- Cantilever beam of a liquid sampler; a slider with a tower runs along it.
- Datum: the root end and the beam's axis.
- Slider: wraps the beam in a channel of 25.2 x 50.2 mm and needs smooth faces out to 395 mm.
- Inside: an 8 mm screw runs 6 mm above the axis. Its nut block, 20 x 33 mm, travels from 42 to 384 mm. A 7.6 mm wide tongue on it reaches the slider above.
- Root: a spigot of 20.5 x 33.5 mm, 32 mm long, with M4 threads 7 and 25 mm from the end, on top and on the right side, 5 mm below the axis.
- Tip: a plug enters by 9 mm; its M3 screw comes from below, 4.5 mm from the end.
- Load: 3.5 N, 33 mm to the side, up to 373 mm out; also 1 N sideways, 348 mm above the axis. That 1 N may move a point 256 mm below the axis by 0.3 mm.
- Open acid samples lie below, so no bare metal. 1,000 a year.

The hard case is twist. The tongue needs a slot along the top, and a slotted tube is weak in torsion: as one chamber with 2 mm walls it would move the low point 3.3 mm.

An extrusion can have a second, closed chamber at no extra work. The upper one, 21 x 34 mm, holds screw and nut. A cell of 21 x 10 mm below it stays closed and takes the twist. Its torsion constant is about 8,700 mm⁴, so 348 N mm over 340 mm turns it 0.5 mrad and the point moves 0.13 mm.

The profile is drawn 0.5 mm oversize on each face and skimmed to 25 x 50 mm, because the slider has no adjustment. The slot is 8 mm wide, open at the tip, and stops 39 mm from the root. The tip has a 0.5 mm lead-in for the slider.

Hard anodising and PTFE go on after all cutting. They cover the metal that lies open and give the slider a low-friction face. Neither reaches the middle of the closed cell, which is 10 mm high and 395 mm long, so it stays bare inside. Neutral-cure silicone sealant at both ends of the cell and round the plug's M3 screw must keep the acid vapour out. It doesn't stick to PTFE, so the cell's two mouths and the holes for that screw are anodised but masked from the PTFE.

The model, in build123d:

```python
"""Arm. The origin lies on its axis, 52 mm from the root end; x runs toward the root, y to the left as seen from the tip, z up."""

from build123d import *

ARM_W = 25
ARM_H = 50
TUBE_WALL = 2
ARM_SKIM, ARM_STOCK_R = 0.5, 3.5  # the arm's four faces are skimmed to size
ARM_CHAMBER, ARM_VOID_R = 34, 0.5  # height of the slotted chamber for the screw; the closed cell under it takes the tower's twist
LEAD_IN = 0.5  # chamfer round the tip
ARM_TIP, ARM_ROOT, PLUG_T = -346, 52, 3
Y_RISE = ARM_H / 2 - TUBE_WALL - ARM_CHAMBER / 2  # the screw lies in the middle of its chamber
ROOT_SCREWS, ROOT_SIDE_Z = (27, 45), -5  # two from above and two from the right
ARM_SLOT = 8
ARM_SLOT_END = 13
PLUG_IN = 9
CLEAR = {3: 3.4, 4: 4.5, 5: 5.5}
PLUG_PIN = 3.1


def about(u, v, wide, high, r=0):
    return (u - wide / 2, u + wide / 2, v - high / 2, v + high / 2, r)


def shape(rect):
    """The sketch of a rounded rectangle."""
    u0, u1, v0, v1, r = rect
    with BuildSketch() as sketch:
        with Locations(((u0 + u1) / 2, (v0 + v1) / 2)):
            RectangleRounded(u1 - u0, v1 - v0, r) if r else Rectangle(u1 - u0, v1 - v0)
    return sketch.sketch


def prism(plane, rect, start, end):
    """A rounded rectangle, extruded between two offsets of a plane."""
    with BuildPart() as block:
        with BuildSketch(plane.offset(start)):
            add(shape(rect))
        extrude(amount=end - start)
    return block.part


def rod(at, way, d, length, d_end=None):
    """A cylinder or cone from a point along a direction."""
    plane = Plane(origin=at, z_dir=way)
    return Solid.make_cone(d / 2, d_end / 2, length, plane) if d_end else Solid.make_cylinder(d / 2, length, plane)


Y = (0, 1, 0)
NZ = (0, 0, -1)
CUT = Mode.SUBTRACT


def spigot(plane, plan, root, tip):
    """A sketch, extruded with a lead-in at its tip."""
    with BuildPart() as plug:
        with BuildSketch(plane.offset(root)):
            add(plan)
        extrude(amount=tip - root)
        chamfer(plug.faces().sort_by(Axis(plane.origin, plane.z_dir))[-1 if tip > root else 0].edges(), LEAD_IN)
    return plug.part


BORE_W, BORE_H = ARM_W - 2 * TUBE_WALL, ARM_H - 2 * TUBE_WALL
CHAMBER = about(0, Y_RISE, BORE_W, ARM_CHAMBER, ARM_VOID_R)
CELL = (*CHAMBER[:2], -BORE_H / 2, CHAMBER[2] - TUBE_WALL, ARM_VOID_R)
ARM_END = ARM_TIP + PLUG_T
PLUG_SCREW = ARM_END + PLUG_IN / 2
ARM_STOCK = about(0, 0, ARM_W + 2 * ARM_SKIM, ARM_H + 2 * ARM_SKIM, ARM_STOCK_R)
ARM_WAY = (ARM_END - 12, ARM_SLOT_END, -ARM_SLOT / 2, ARM_SLOT / 2, ARM_SLOT / 2 - 0.01)


def root_holes(out=0):
    """Mouth and direction of the screws that draw the arm against its spigot; out moves them through the wall."""
    return [((x, 0, BORE_H / 2 + out), NZ) for x in ROOT_SCREWS] + [((x, -BORE_W / 2 - out, ROOT_SIDE_Z), Y) for x in ROOT_SCREWS]


def arm_section():
    """The extrusion, sketched in (y, z): the screw's chamber over a closed cell."""
    with BuildSketch() as section:
        add(shape(ARM_STOCK))
        for void in (CHAMBER, CELL):
            add(shape(void), mode=CUT)
    return section.sketch


with BuildPart() as arm:
    with BuildSketch(Plane.YZ.offset(ARM_END)):
        add(arm_section())
    extrude(amount=ARM_ROOT - ARM_END)
    add(spigot(Plane.YZ, shape(about(0, 0, ARM_W, ARM_H)), ARM_ROOT, ARM_END), mode=Mode.INTERSECT)  # the skimmed faces, with a lead-in for the slider at the tip
    add(prism(Plane.XY, ARM_WAY, 0, ARM_H), mode=CUT)
    for at, along in root_holes(TUBE_WALL):
        add(rod(at, along, CLEAR[4], TUBE_WALL), mode=CUT)
    add(rod((PLUG_SCREW, 0, 0), NZ, PLUG_PIN, ARM_H), mode=CUT)

result = arm.part
```
